A 7.5 mm cable bundle passes through the middle of a strain-wave joint, whose hollow input shaft spins at up to 400 rpm; design the lining that turns with the slow output and keeps the cables off that shaft. From the output face inward, the output has a 20 mm bore for 18 mm, then the shaft has a 21 mm bore and ends at 74 mm. In front of the face stands a pilot ring, 36.4 mm inside, and the link bolted over it, which has a 30 mm hole for the cables, leaves 2.1 mm of depth there. Two joints in each robot use it, so 100 are needed a year.

Cables rub on this part each time the joint moves, so it is acetal, which is smooth and doesn't conduct.

The outside is 20.08 mm, a light press in the output's 20 mm bore. Further in, it clears the spinning shaft by 0.46 mm all round. It runs 80 mm inward, 6 mm past the shaft's end, so the bundle can't touch the rotating edge as it bends away.

A collar, 36 mm across and 2 mm thick, lies inside the pilot ring. The bolted link traps it with 0.1 mm to spare, so the sleeve can't creep out even if the press fit relaxes.

The 12 mm bore gives the bundle room to twist and leaves a 4 mm wall. The part is slender, so it is turned against a centre while solid and drilled through afterwards. Both ends of the bore are chamfered.

The part in CadQuery (millimetres):

```python
"""Shoulder sleeve."""

import cadquery as cq

PRESS = 0.08
sleeve_d = 20
sleeve_bore = 12
length = 80
collar_d = 36
SLEEVE_COLLAR = 2

sleeve = (
    cq.Workplane("XY")
    .circle(collar_d / 2)
    .extrude(SLEEVE_COLLAR)
    .faces("<Z")
    .workplane()
    .circle((sleeve_d + PRESS) / 2)
    .extrude(length)
    .faces("<Z")
    .workplane()
    .hole(sleeve_bore)
)
sleeve = sleeve.faces("<Z").edges().chamfer(0.3)
sleeve = sleeve.faces(">Z").edges(cq.selectors.RadiusNthSelector(0)).chamfer(0.3)

result = sleeve
```
